Cables from the control cabinet enter a welding positioner low on its end panel. The panel has a window there, which this plate closes.

- Datum: the window's centre, x across, y up.
- Window: 130 x 74, corner radius 8, in a 6 mm steel panel.
- Threads in the panel: M5 at x = ±75, y = ±47.
- To one side the panel ends at x = −91.
- Main bundle: a cable gland M32 x 1.5 with 10 mm of thread and a nut 6 high, 41 across flats, tightened from behind before the plate is put on.
- One further cable of up to 10: a rubber grommet for a 22 hole, collar 30.
- Someone may step on the cables: they pull with about 300 N.
- Spatter and dust; the plate is handled at each cable change.
- 300 a year.

It is a flat lid with holes, so it is laser-cut from S235, tumbled to take the sharp edges off for hands, and painted.

The gland decides the thickness. Its thread is 10 long and the nut 6 high, so a plate of 4 uses all of it. Four M5 screws share a pull of 300 N, but not evenly, since the gland sits 40 off the middle: the two on its side take 300 x 115 / 150 = 230 N, 115 N each, and the other two 35 N each. That is little for an M5.

At 170 x 114 the plate covers the window by 20 all round, enough for screws in the panel, and stays within x = −91. The screw holes are 5.5.

Gland and grommet share the window's width. The gland's hole, 32.4, lies at x = −40: the nut reaches 23.7 from its centre across corners, which keeps it 1.3 inside the window's edge. The grommet's hole of 22 lies at x = 32, leaving 37 between the nut and that hole for a spanner. Both sit at mid-height. The corners have a radius of 4.

CAD program (FreeCAD, mm):

```python
"""Entry plate."""

import FreeCAD as App
import Part
from FreeCAD import Vector

CLEAR = {3: 3.4, 4: 4.5, 5: 5.5, 6: 6.6, 8: 9, 10: 11, 12: 13.5, 16: 18}
PLATE_T = 4


def grid(us, vs):
    return [(u, v) for u in us for v in vs]


def both(half):
    return -half, half


def plate(width, height, r, thickness, holes=()):
    """A flat blank on z = 0, with holes (places, diameter)."""
    blank = Part.makeBox(width, height, thickness, Vector(-width / 2, -height / 2, 0))
    corners = [e for e in blank.Edges if e.BoundBox.ZLength > thickness / 2]
    blank = blank.makeFillet(r, corners)
    drills = [
        Part.makeCylinder(d / 2, thickness + 2, Vector(u, v, -1))
        for places, d in holes
        for u, v in places
    ]
    return blank.cut(drills)


ENTRY_HOLES = grid(both(75), both(47))
ENTRY_GLANDS = [(-40, 0), (32, 0)]

result = plate(170, 114, 4, PLATE_T, [(ENTRY_HOLES, CLEAR[5]), (ENTRY_GLANDS[:1], 32.4), (ENTRY_GLANDS[1:], 22)])
Part.show(result)
```
